Please design the seat for the rubber buffers on the ends of a rail-guided pallet shuttle. The buffer is 50 mm in diameter and 40 mm long, with an M10 stud 12 mm long. Behind the seat is a 5 mm steel end plate with an 11 mm hole on the same axis. Measured from the end plate's outer face, a plastic cover's front lies at 40 mm, with a 51 mm opening round the buffer. The buffer's tip must stand at least 8 mm proud of that cover.

The seat takes knocks at creep speed. With the buffer unscrewed, a towing eye goes into the same place and pulls with about 500 N. Indoors, -10 to 40 °C. We need 480 a year.

The buffer's tip has to reach at least 48 mm from the end plate and the buffer itself gives 40, so the seat must be 8 mm thick or more. I take 10 mm S355 plate. The tip then stands 10 mm proud, and the M10 thread is as long as its diameter, which is ample for a 500 N pull.

The 12 mm stud passes right through and ends in the hole of the end plate, so the thread can be tapped through. The disc is 50 mm across: it backs the whole buffer and still passes the 51 mm opening of the cover.

It is a plain laser-cut disc, tapped, then welded to the end plate and painted with it.

The part in CadQuery (millimetres):

```python
"""Buffer seat."""

import cadquery as cq

PLATE = 10  # thickness of the seat
BUFFER_D = 50
BUFFER_STUD = (10, 12)  # with a buffer off, the thread in its seat takes a towing eye


def make_buffer_seat():
    return make_round(BUFFER_STUD[0], BUFFER_D, PLATE)


def make_round(bore, d, length):
    """A disc standing on z = 0, with a hole through it if a bore is given."""
    part = cq.Workplane("XY").circle(d / 2).extrude(length)
    if bore:
        part = part.faces(">Z").workplane().hole(bore)
    return part


result = make_buffer_seat()
```
